In this servo the wheel takes the drive from a nine-tooth pinion of case-hardened steel: module 0.3, 20°, profile shift +0.5, 6.6 mm away. The ratio should be close to 3.9:1.

Measure heights from the wheel's underside. The driving pinion's teeth run from −0.3 to 2.5 mm. The wheel is carried by a steel pinion with a plain round spigot, 3.02 mm in diameter and 2.5 mm long, with a 1.53 mm bore; it has to pass 0.165 N m to that spigot at stall, in both directions.

There is little room. On the other side the output hub, 6.5 mm across, stands 8.8 mm from the wheel's axis, and the wheel has to be lowered past it. Another gear's top face lies at −0.3 mm, and the housing starts at 2.6 mm.

It runs greased at about 200 rpm. 200,000 are needed each year.

35 teeth give 3.89:1, and with a shift of −0.5 they suit the 6.6 mm centres. The tip diameter is 10.8 mm, which passes the hub with 8.8 − 5.4 − 3.25 = 0.15 mm.

Flank pressure picks the material. At stall, 0.165 N m on a 5.25 mm pitch radius is 31 N. Over a 2.4 mm face against so small a pinion, that gives about 1,170 MPa in steel. Brass would see about 950 MPa and dent. I use heat-treated 42CrMo4, turned from 12 mm bar and hobbed. It is still near its limit at stall, so the face takes nearly all the height there is.

The wheel is a plain disc, with no web or hub. Its reamed 3.0 mm bore is pressed on the spigot with 0.02 mm of interference. The torque needs about 43 MPa of grip at a friction of 0.12, and steel on steel gives several times that. A 0.15 mm chamfer at one end of the bore starts the press.

The model, in CadQuery:

```python
"""Third wheel, drawn upside down: z = 0 is its upper face, and the chamfered end of the bore is its underside, where the spigot enters."""

from math import acos, cos, pi, radians, sin, tan
import cadquery as cq

MODULE = {1: 0.3, 2: 0.3, 3: 0.3, 4: 0.4}  # by stage, from the motor; 0.3 is the finest hob
WHEEL_TEETH = {1: 41, 2: 35, 3: 35, 4: 31}
WHEEL_FACE = {1: 0.9, 2: 1.6, 3: 2.4, 4: 2.8}
WHEEL_BORE = {1: 2.5, 2: 2.5, 3: 3}  # reamed
PRESSURE_ANGLE, SHIFT = 20, 0.5  # pinions are shifted out, wheels in
BACKLASH = {1: 0.02, 2: 0.02, 3: 0.01, 4: 0.01}  # off each gear's teeth; with the play on the pins, 1.1 deg at the output
BORE_CHAMFER = 0.15
WHEEL_D = {n: MODULE[n] * (WHEEL_TEETH[n] + 2 - 2 * SHIFT) for n in MODULE}


def turned(profile):
    """A solid of revolution about z through (diameter, z) points."""
    return (
        cq.Workplane("XZ")
        .polyline([(d / 2, z) for d, z in profile])
        .close()
        .revolve(360, (0, 0, 0), (0, 1, 0))
    )


def tooth_gaps(stage, count, shift, tip_d, z0, z1):
    """The involute gaps that a hob cuts between z0 and z1; a tooth stands on +x."""
    module, alpha = MODULE[stage], radians(PRESSURE_ANGLE)
    pitch_r = module * count / 2
    base_r, root_r, tip_r = pitch_r * cos(alpha), pitch_r - (1.25 - shift) * module, tip_d / 2
    tooth = module * (pi / 2 + 2 * shift * tan(alpha)) - BACKLASH[stage]
    involute = lambda a: tan(a) - a
    half_gap = lambda r: pi / count - tooth / (2 * pitch_r) - involute(alpha) + involute(acos(min(base_r / r, 1)))
    flank = lambda r, side: (r * cos(half_gap(r)), side * r * sin(half_gap(r)))
    foot_r, clear_r = max(base_r, root_r + 0.35 * module), tip_r + module / 20
    radii = [foot_r + (clear_r - foot_r) * (k / 4) ** 1.5 for k in range(5)]
    foot_x, foot_y = flank(foot_r, 1)
    rounded_root = [(foot_x - (foot_x - root_r) * cos(radians(a)) ** 0.8, foot_y * sin(radians(a))) for a in (-60, -30, 0, 30, 60)]
    gap = (
        cq.Workplane("XY", origin=(0, 0, z0))
        .moveTo(*flank(foot_r, -1))
        .spline([*rounded_root, flank(foot_r, 1)], includeCurrent=True)
        .spline([flank(r, 1) for r in radii[1:]], includeCurrent=True)
        .lineTo(tip_r + module, 0)
        .lineTo(*flank(clear_r, -1))
        .spline([flank(r, -1) for r in radii[-2::-1]], includeCurrent=True)
        .close()
        .extrude(z1 - z0)
        .val()
    )
    return (
        cq.Workplane("XY")
        .polarArray(0, 180 / count, 360, count)
        .eachpoint(lambda place: gap.moved(place))
    )


def wheel(stage, profile):
    blank = turned(profile)
    gaps = tooth_gaps(stage, WHEEL_TEETH[stage], -SHIFT, WHEEL_D[stage], 0, WHEEL_FACE[stage])
    return blank.cut(gaps)


stage = 3

bore, tip, face = WHEEL_BORE[stage], WHEEL_D[stage], WHEEL_FACE[stage]

result = wheel(stage, [(bore, 0), (tip, 0), (tip, face), (bore + 2 * BORE_CHAMFER, face), (bore, face - BORE_CHAMFER)])
```
